A flat-pack desk has many inside corners where two boards meet at right angles: plinth to cap, plinth to plinth, pedestal side to back. One small fitting should tie all of them.

- Each board has a screw position 13 mm from the corner line, both on one centre line.
- The screws are 4.2 x 13 mm with 8 mm heads, driven by hand from inside the corner. Most boards are 15 mm thick with 12 mm deep pilots.
- The narrowest place is 54 mm wide, and two fittings face each other across it. Keep within 25 mm of the corner on either board.
- When the desk is dragged, one fitting may take 50 N at a screw, pulling the corner open.
- The buyer should not have to look for a right way round. Indoors, out of sight.
- 32 per desk: 384,000 a year.

At 384,000 a year a mould pays for itself, so this is an injection-moulded ABS angle. It is 20 mm wide, with two 22 mm legs and walls about 2 mm thick.

A bare 2 mm leg would be too weak. With 50 N at the screw, 11 mm from the root, the stress is 550 / 13.3 = 41 MPa, about where ABS yields. A sloping gusset along each side turns the angle into a stiff box corner. Between the gussets 16 mm stays free, so the 8 mm screw heads and a screwdriver fit.

Each leg has a 5 mm hole, 13 mm from the corner. The 0.8 mm of play around the screw takes up small boring errors. Either leg can go on either board.

The walls have 0.5° of draft and the pocket's inner edges are rounded by 1 mm. Only the upright leg's outer face has no draft, so that it lies flat on its board. The hole across the opening direction needs one slide in the mould. The same slide must form that outer face, as it draws straight away from it.

The model, in CadQuery:

```python
"""Corner bracket."""

from math import radians, tan
import cadquery as cq

BRACKET_SCREW = (4.2, 13)
CLEARANCE = {BRACKET_SCREW: 5}
LEG, BRACKET_W, WALL, SCREW_AT, DRAFT = 22, 20, 2, 13, 0.5  # plastic brackets
SLOPE = tan(radians(DRAFT))


def hollow(left, right):
    """The room between two gussets."""
    width, length, height = right - left - WALL, 2 * LEG, LEG + WALL
    back = WALL + (SCREW_AT - 2 * WALL) * SLOPE
    spread = 2 * height * SLOPE
    return (
        cq.Workplane("XY", origin=((left + right) / 2, back + length / 2, WALL))
        .rect(width, length)
        .workplane(offset=height)
        .rect(width + spread, length + spread)
        .loft()
        .edges()
        .fillet(WALL / 2)
    )


def angle_bracket(length):
    reach = LEG + WALL + 1
    side = (
        cq.Workplane("YZ")
        .polyline([(0, 0), (reach, 0), (0, reach)])
        .close()
        .extrude(length, both=True)
    )
    gusset = (length - WALL) / 2
    return (
        cq.Workplane("XY")
        .rect(length, 2 * LEG)
        .extrude(LEG, taper=DRAFT)
        .intersect(side)
        .cut(hollow(-gusset, gusset))
    )


bracket = angle_bracket(BRACKET_W)
for plane in ("XY", "XZ"):  # a bracket's two holes
    bracket = bracket.cut(
        cq.Workplane(plane)
        .center(0, SCREW_AT)
        .circle(CLEARANCE[BRACKET_SCREW] / 2)
        .extrude(2 * WALL, both=True)
    )

result = bracket
```
